Housing for a robot's last two joints. It swings 150° each way between two cheeks, 156 mm apart. Origin: where bend axis y and tool axis x cross; the tool is toward -x.

- At y = -34: bend reducer, Ø142, ten M6 screws on Ø131, 30° apart, up to 135° either side of +x. Outside it, to y = -75, a seal of 142 mm.
- At y = 55 to 67: ball bearing Ø68, held by a circlip on its inner side; a 7 mm seal outside it. In line with the reducer within 0.02 mm.
- At x = -147: tool reducer, pilot Ø85 × 19, eight M5 on Ø96 from 22.5°.
- Tool motor: 60 mm octagon, x = -112 back to 11.
- Its cable clip: M5 at x = 37, z = -14, on a face at y = 42.5.
- An M10 × 1 test port.
- Two zeroing notches, 8 mm wide and open outward, for a key that also enters the tool flange or the cheek: at x = -147, toward +y, 8 deep, floor 65 mm from the tool axis; at y = 74, 100° from +x toward +z, 6 deep, floor 72 mm from the bend axis.
- Drive peaks: 395 N m about y, 217 about x; about 3 kN in a crash.
- Dust, grease, -20 to 80 °C; 200 a year.

Two crossing barrels with a motor inside make a hollow shape that one sand core can form. A356 keeps it light at the arm's end; the walls are 7 mm, but draft and the Ø142 bore thin the barrel to 4.6 mm at the bend reducer's seal.

The body is Ø154 about the bend axis and 149 wide, which leaves 3 and 4 mm to the cheeks. The nose grows to Ø147, enough for the tool reducer's screws, and still passes between them.

The motor lies across the bend axis, 4 mm from the reducer. The wall behind the reducer's seat would block it, so a window is cored there. It takes the place of two of twelve M6 screws, and ten remain.

On the far side an inward boss, with about 7 mm of metal round the bearing, holds bearing, circlip and seal in one bore, and its end seats the cable clip. That bore is finished through the reducer's side, in the same set-up as the reducer's seat, which is how 0.02 mm is held.

The part in CadQuery (millimetres):

```python
"""Wrist."""

import math
import cadquery as cq

STOCK = 3  # machining allowance on castings
DRAFT_ANGLE = 1.1
DRAFT = math.tan(math.radians(DRAFT_ANGLE))
PRESS = 0.02
LEAD = 0.5  # lead-in chamfer
PITCH = {3: 0.5, 4: 0.7, 5: 0.8, 6: 1, 8: 1.25, 10: 1.5, 12: 1.75}
TAP_DRILL = {3: 2.5, 4: 3.3, 5: 4.2, 6: 5, 8: 6.8, 10: 8.5, 12: 10.2}
PORT_THREAD, PORT_DRILL, PORT_DEPTH = 10, 9, 14  # M10 x 1, for DIN 906 plugs and DIN 71412 nipples
ZERO_NOTCH = 8
DRILL_POINT, JIG_POINT = 140, 118

J5_SEAT, J5_OUTSIDE = -34, 142  # strain wave, size 32
J6_REAR, J6_SEAT, J6_PILOT = -128, -147, 85  # strain wave, size 25
J5_BEARING = (45, 68, 12)
CIRCLIP = (59, 71, 2.5)
TRUNNION_SEAL = (45, 68, 7)
CLIP_REACH = 14
WRIST_CLIP_X = 37
WRIST_BOSS_END = 42.5
J5_ZERO_ANGLE, J5_ZERO_FLOOR, J6_ZERO_FLOOR = 100, 72, 65
WRIST_R, WRIST_HALF, WRIST_NEAR, WRIST_WALL = 77, 74, -75, 7
WRIST_NOSE = [(136, 0), (136, -88), (142, -108), (147, J6_SEAT - STOCK)]  # diameter, level
WRIST_PLUG_X, WRIST_PLUG_FACE = -100, -75
WRIST_BEARING_FLOOR = WRIST_HALF - TRUNNION_SEAL[2] - J5_BEARING[2]


def revolved(axis, section, origin=(0, 0, 0)):
    """A turned solid from the corners (diameter, level) of its section."""
    if axis == "X":
        outline = cq.Workplane("XY", origin=origin).polyline([(level, d / 2) for d, level in section])
        return outline.close().revolve(360, (0, 0), (1, 0))
    plane = {"Y": "XY", "Z": "XZ"}[axis]
    outline = cq.Workplane(plane, origin=origin).polyline([(d / 2, level) for d, level in section])
    return outline.close().revolve(360, (0, 0), (0, 1))


def disc(plane, origin, radius, height):
    return cq.Workplane(plane, origin=origin).circle(radius).extrude(height)


def keel(x, low):
    """The section of the keel under the nose, with its corners (y, z, radius) rounded."""
    points = [(-32, -55, 3), (-22, 0.6 - low, 5), (0, -low, 100), (22, 0.6 - low, 5), (32, -55, 3)]
    arcs = []
    for before, here, after in zip(points[-1:] + points, points, points[1:] + points[:1]):
        corner, radius = cq.Vector(*here[:2]), here[2]
        a = (cq.Vector(*before[:2]) - corner).normalized()
        b = (cq.Vector(*after[:2]) - corner).normalized()
        half = a.getAngle(b) / 2
        reach = radius / math.tan(half)
        middle = corner + (a + b).normalized() * (radius / math.sin(half) - radius)
        arcs.append([(p.x, p.y) for p in (corner + a * reach, middle, corner + b * reach)])
    section = cq.Workplane("YZ", origin=(x, 0, 0)).moveTo(*arcs[0][0]).threePointArc(*arcs[0][1:])
    for start, middle, end in arcs[1:]:
        section = section.lineTo(*start).threePointArc(middle, end)
    return section.close().val()


def tapped(holes, m, depth):
    """Tapped holes at the points of a workplane that looks out of the metal."""
    drill, deep = TAP_DRILL[m], depth + 2 * PITCH[m]
    point = drill / 2 / math.tan(math.radians(DRILL_POINT / 2))
    tool = revolved("Z", [(0, 0), (m, 0), (m, -depth), (drill, -depth), (drill, -deep), (0, -deep - point)]).val()
    return holes.eachpoint(lambda loc: tool.moved(loc), True)


# Outside of the casting
end = WRIST_NOSE[-1][1]
nose = (
    revolved("X", [(0, 0), *WRIST_NOSE, (0, end)])
    .edges(cq.selectors.BoxSelector((-109, -1, -1), (-87, 1, 1)))
    .fillet(50)
)
drum_end = WRIST_HALF + STOCK
end_d = 2 * (WRIST_R - drum_end * DRAFT)
outside = (
    revolved("Y", [(0, -drum_end), (end_d, -drum_end), (2 * WRIST_R, 0), (end_d, drum_end), (0, drum_end)])
    .union(nose)
    .edges(cq.selectors.BoxSelector((-78, -70, -70), (-30, 70, 70), boundingbox=True))
    .fillet(4)
    .union(cq.Workplane(obj=cq.Solid.makeLoft([keel(-25, 68.5), keel(end, 73.8)], True)))
    .union(revolved("Z", [(0, -60), (24, -60), (17, WRIST_PLUG_FACE - 1.8), (0, WRIST_PLUG_FACE - 2)],
                    (WRIST_PLUG_X, 0, 0)))
)

# Room inside the casting
rough, far = J5_OUTSIDE - 2 * STOCK, WRIST_HALF - WRIST_WALL
inner = 2 * (WRIST_R - WRIST_WALL)
nose_room = revolved("X", [
    (0, -30), (122, -30), (122, -88), (128, -108),
    (128, J6_REAR + 5), (120, J6_REAR + 1),
    (J6_PILOT - 2 * STOCK, J6_REAR + 1), (J6_PILOT - 2 * STOCK, J6_SEAT - STOCK - 1),
    (0, J6_SEAT - STOCK - 1),
])
drum_room = revolved("Y", [
    (0, -drum_end - 1), (rough, -drum_end - 1), (rough, J5_SEAT - STOCK), (118, J5_SEAT - STOCK),
    (118, J5_SEAT + 15), (inner - 6, J5_SEAT + 15), (inner, J5_SEAT + 18),
    (inner, far - 5), (inner - 10, far),
    (J5_BEARING[1] + 22, far), (83.7553, 64.0025), (J5_BEARING[1] + 14, WRIST_BOSS_END),
    (58, WRIST_BOSS_END), (58, drum_end + 1), (0, drum_end + 1),
])
passage = cq.Workplane("XY").box(60, 81, 70).edges("|X").fillet(8).translate((-70, -5.5, 0))
room = (
    nose_room
    .cut(disc("XZ", (0, J5_SEAT + 15, 0), WRIST_R, 71))
    .cut(disc("XZ", (0, 90, 0), J5_BEARING[1] / 2 + 9, 90 - WRIST_BOSS_END))
    .union(drum_room)
    .union(passage)
    .cut(disc("XZ", (WRIST_CLIP_X, 90, -CLIP_REACH), 8, 90 - WRIST_BOSS_END))
)

part = outside.cut(room)

# Near rim and J5 reducer seat
part = part.cut(disc("XZ", (0, WRIST_NEAR, 0), WRIST_R + STOCK, STOCK + 1))
part = part.cut(revolved("Y", [
    (0, J5_SEAT), (J5_OUTSIDE, J5_SEAT), (J5_OUTSIDE, WRIST_NEAR + LEAD),
    (J5_OUTSIDE + 2 * LEAD, WRIST_NEAR), (0, WRIST_NEAR),
]))
part = part.cut(tapped(cq.Workplane("XZ", origin=(0, J5_SEAT, 0)).polarArray(131 / 2, 225, 270, 10), 6, 10))

# Far face, bearing and seal seat
part = part.cut(disc("XZ", (0, WRIST_HALF + STOCK + 1, 0), WRIST_R + STOCK, STOCK + 1))
seat_d = J5_BEARING[1] - PRESS
part = part.cut(revolved("Y", [
    (0, WRIST_BOSS_END - 1), (seat_d, WRIST_BOSS_END - 1), (seat_d, WRIST_HALF - LEAD),
    (seat_d + 2 * LEAD, WRIST_HALF), (0, WRIST_HALF),
]))

# Circlip groove
part = part.cut(disc("XZ", (0, WRIST_BEARING_FLOOR + 0.15, 0), CIRCLIP[1] / 2, CIRCLIP[2] + 0.15))

# Wrist clip screw
part = part.cut(tapped(
    cq.Workplane("XZ", origin=(0, WRIST_BOSS_END, 0)).pushPoints([(WRIST_CLIP_X, -CLIP_REACH)]), 5, 9))

# Nose and J6 reducer pilot
part = part.cut(disc("ZY", (J6_SEAT, 0, 0), 79 + STOCK, STOCK + 1))
part = part.cut(revolved("X", [
    (0, J6_REAR + 2), (J6_PILOT, J6_REAR + 2), (J6_PILOT, J6_SEAT + LEAD),
    (J6_PILOT + 2 * LEAD, J6_SEAT), (0, J6_SEAT),
]))
part = part.cut(tapped(cq.Workplane("ZY", origin=(J6_SEAT, 0, 0)).polarArray(96 / 2, 22.5, 360, 8), 5, 14))

# Zero notches: slots in a rim, open outward from the radius of their floor
part = part.cut(
    cq.Workplane("YZ", origin=(J6_SEAT, 0, 0))
    .center(J6_ZERO_FLOOR + 8, 0)
    .slot2D(16, ZERO_NOTCH)
    .extrude(8)
)
part = part.cut(
    cq.Workplane("XZ", origin=(0, WRIST_HALF, 0))
    .polarArray(J5_ZERO_FLOOR + 8, J5_ZERO_ANGLE, 360, 1)
    .slot2D(16, ZERO_NOTCH)
    .extrude(6)
)

# Test port and its seat
part = part.cut(disc("XY", (WRIST_PLUG_X, 0, WRIST_PLUG_FACE - 2), 9, 2))
port_length = PORT_DEPTH + 5
port_point = PORT_DRILL / 2 / math.tan(math.radians(JIG_POINT / 2))
part = part.cut(revolved("Z", [
    (0, -2), (PORT_THREAD, -2), (PORT_THREAD, PORT_DEPTH), (PORT_DRILL, PORT_DEPTH),
    (PORT_DRILL, port_length), (0, port_length + port_point),
], (WRIST_PLUG_X, 0, WRIST_PLUG_FACE)))

result = part
```
